- Covers the cables and air tubes that climb the back of a measuring machine's column.
- The column is a painted steel tube, 140 mm wide, with outside corners of 8 mm radius. Its tube starts at a base plate and is 628 mm high. A cap plate of the same outline, 12 mm thick, is welded on top, and the duct ends level with it.
- Inside run five leads and a tube of 4 mm each, and one tube of 6 mm. The leads come up through a 20 mm hole in the base plate, 22.5 mm behind the column, and turn sideways just above it. Some branch off there, and the tubes come in from the side.
- At the top they go on upward.
- A cover round the column's foot leaves an opening 143 mm wide, reaching 46.5 mm behind the column's rear face.
- It moves with the bridge and must not rattle. One per machine, 150 a year.

Nothing loads the duct but a knock, so 2 mm steel sheet is enough. It is the column's own material, so it can be welded on, can't rattle, and is painted with the column.

The sheet is laser-cut and folded twice into a channel 140 mm wide, flush with the column's sides. It stands 45 mm behind the rear face, 1.5 mm inside the cover's opening, and leaves 43 mm of depth for the cables and their bends.

Its two long edges run 2.7 mm past the rear face and land on the column's rounded corners. The round falls away under the sheet's outer face and leaves a natural groove for the weld.

The duct is 602 mm long and starts 38 mm above the base plate. Through that gap the cables turn and branch off. Both ends are open.

The model, in build123d:

```python
"""Cable duct. The origin is the middle of its outer rear face at the lower end, 38 mm above the base plate and 45 mm behind the column; the column lies toward -y."""

import math
from build123d import *

TUBE_R = 8
SHEET, BEND_R = 2, 2
COLUMN_X, COLUMN_Y, DUCT_Y, DUCT_Z = (905, 1045), (880, 1100), 1145, 850
BEAM_Z = (1452, 1580)
X, Y, Z = Vector(1, 0, 0), Vector(0, 1, 0), Vector(0, 0, 1)


def size(span):
    return span[1] - span[0]


def across(axis, start):
    """The sketch plane across an axis: (y, z) across X, (x, z) across Y, (x, y) across Z."""
    return Plane.YZ.offset(start) if axis == X else Plane.XZ.offset(-start) if axis == Y else Plane.XY.offset(start)


def prism(axis, span, points, mode=Mode.ADD):
    """An outline extruded along an axis; a third figure rounds its corner."""
    with BuildSketch(across(axis, span[0])) as outline:
        Polygon(*[p[:2] for p in points], align=None)
        for a, b, r in (p for p in points if len(p) > 2):
            fillet(outline.vertices().sort_by_distance((a, b, 0))[0], r)
    extrude(outline.sketch, size(span), dir=axis, mode=mode)


def folded(axis, span, path, t=SHEET, r=BEND_R):
    """Sheet that is folded along a path and lies on its left."""
    spots = [Vector(*p) for p in path]
    ways = [(b - a).normalized() for a, b in zip(spots, spots[1:])]
    lefts = [Z.cross(w) for w in ways]
    near, far = [path[0]], [tuple(spots[0] + lefts[0] * t)[:2]]
    for p, a, b, m, n in zip(spots[1:], ways, ways[1:], lefts, lefts[1:]):
        inward = a.cross(b).Z > 0
        near.append((p.X, p.Y, r + t * inward))
        far.append((*tuple(p + (m + n) * (t / (1 + m.dot(n))))[:2], r + t * (not inward)))
    prism(axis, span, [*near, path[-1], tuple(spots[-1] + lefts[-1] * t)[:2], *far[::-1]])


def duct_path():
    half = size(COLUMN_X) / 2
    toe = COLUMN_Y[1] - TUBE_R + math.sqrt(TUBE_R ** 2 - (TUBE_R - SHEET) ** 2) - DUCT_Y
    return [(half, toe), (half, 0), (-half, 0), (-half, toe)]


with BuildPart() as duct:
    folded(Z, (0, BEAM_Z[0] - DUCT_Z), duct_path())

result = duct.part
```
